An axle subframe of welded 10 mm aluminium plate stands on the chassis rails of a small shuttle, and each of its corners needs a foot for one M12 bolt. Take the bolt's axis as the datum. The subframe's end plate has its face 30 mm away, and its side web has its face 26 mm away, square to the first; the web is on the left at half the corners and on the right at the others. The foot rests on a rail 50 mm wide, centred under the bolt. A washer 30 mm across with a 13 mm bore presses on top with 35 kN. When the suspension bottoms, the wheels lift the subframe off the rail with 3.6 kN at each bolt. The shop needs 160 a year.

The lift of 3.6 kN bends the foot between bolt and subframe. Held by the end plate alone, a 10 mm plate 52 wide would bear 3,600 × 30 / 867 = 125 MPa, more than the 115 or so allowed beside a weld. Welded to both end plate and web, each edge takes roughly half, which brings it to about 60 MPa.

So the foot is a 58 × 52 mm plate of 6061-T6, 10 thick, the same alloy as the plates it is welded to. The hole lies 30 from one end and 26 from both sides, which makes the foot symmetrical: one piece serves left and right corners. The two corners at the end plate stay sharp to fill the angle with the web; the free ones are rounded to 6.

The washer presses on 574 mm², so 35 kN gives 61 MPa. Laser cutting makes outline and 13 mm hole in one go.

The part in CadQuery (millimetres):

```python
"""Subframe foot."""

import cadquery as cq

RAIL = (50, 100, 4, 1)  # box sections: wide, high, wall, corner
RAIL_X = 155
PLATE, PLATE_GAP = 10, 110  # subframe plates, and their distance from the axle
FOOT_BOLT = 80
CHEEK_X = RAIL_X + RAIL[0] / 2 + 1

half = CHEEK_X - RAIL_X

result = (
    cq.Workplane("XY")
    .moveTo(-28, -half)
    .lineTo(PLATE_GAP - FOOT_BOLT, -half)
    .lineTo(PLATE_GAP - FOOT_BOLT, half)
    .lineTo(-28, half)
    .close()
    .extrude(PLATE)
    .edges("|Z and <X")
    .fillet(6)
    .cut(cq.Workplane("XY").circle(13 / 2).extrude(PLATE))
)
```
